A small four-wheel robot vehicle has a frame with a battery bay in its middle. This piece closes the bay along the bottom of each side. Lengths are from its middle.
- Two posts, 25 mm square, stand on it at −123.5 and +123.5 mm.
- Two cross members, 25 mm square, end on its inner face at the same places and height. They carry the battery.
- A body panel is screwed to it from below with M6 at −100, 0 and +100 mm. There is no access from above or inside.
- Room across: 16 mm outward and 33 mm inward from the posts' centre line.
- A collision can push 4 kN along it. If the vehicle grounds, 490 N presses up at its middle.
- Outdoor use with splashing water.
- 400 a year.

The posts and cross members are 25 mm square, so I use the same section: 25 × 25 × 1.5 mm S235 tube. Its faces meet theirs flush and are simple to weld. The sawn length is 272 mm, which ends level with the outer faces of the posts.

The panel's screws need threads that a 1.5 mm wall cannot give, and nobody can hold a nut inside. Three 9 mm holes in the bottom wall take M6 rivet nuts, set after powder coating.

The middle hole is the weak section. In a collision, 4000 N over about 124 mm² is 32 MPa. Grounded, 490 N on a 247 mm span gives 30 N·m, about 40 MPa with the hole deducted. S235 has ample margin in both cases.

The part in build123d (millimetres):

```python
"""Sill."""

from functools import cache
from build123d import *

PLATE = 3
RIVNUT_D = 9
TUBE = 25
TUBE_WALL = 1.5
TUBE_R = 2
UPRIGHT_X = (-112, 135)
BAY_FRONT = UPRIGHT_X[0] - TUBE / 2
BAY_REAR = UPRIGHT_X[1] + TUBE / 2
SILL_SCREWS = (-100, 0, 100)


def tube_section(w, h, wall):
    with BuildSketch(Plane.YZ) as section:
        RectangleRounded(w, h, TUBE_R)
        Rectangle(w - 2 * wall, h - 2 * wall, mode=Mode.SUBTRACT)
    return section.sketch


def holes(d, places, depth=PLATE + 1):
    """Round holes through one wall of the piece that is being built."""
    with Locations(*places):
        Hole(d / 2, depth)


@cache
def make_sill():
    with BuildPart() as sill:
        extrude(tube_section(TUBE, TUBE, TUBE_WALL), (BAY_REAR - BAY_FRONT) / 2, both=True)
        holes(RIVNUT_D, [(x, 0, -TUBE / 2) for x in SILL_SCREWS])
    return sill.part


result = make_sill()
```
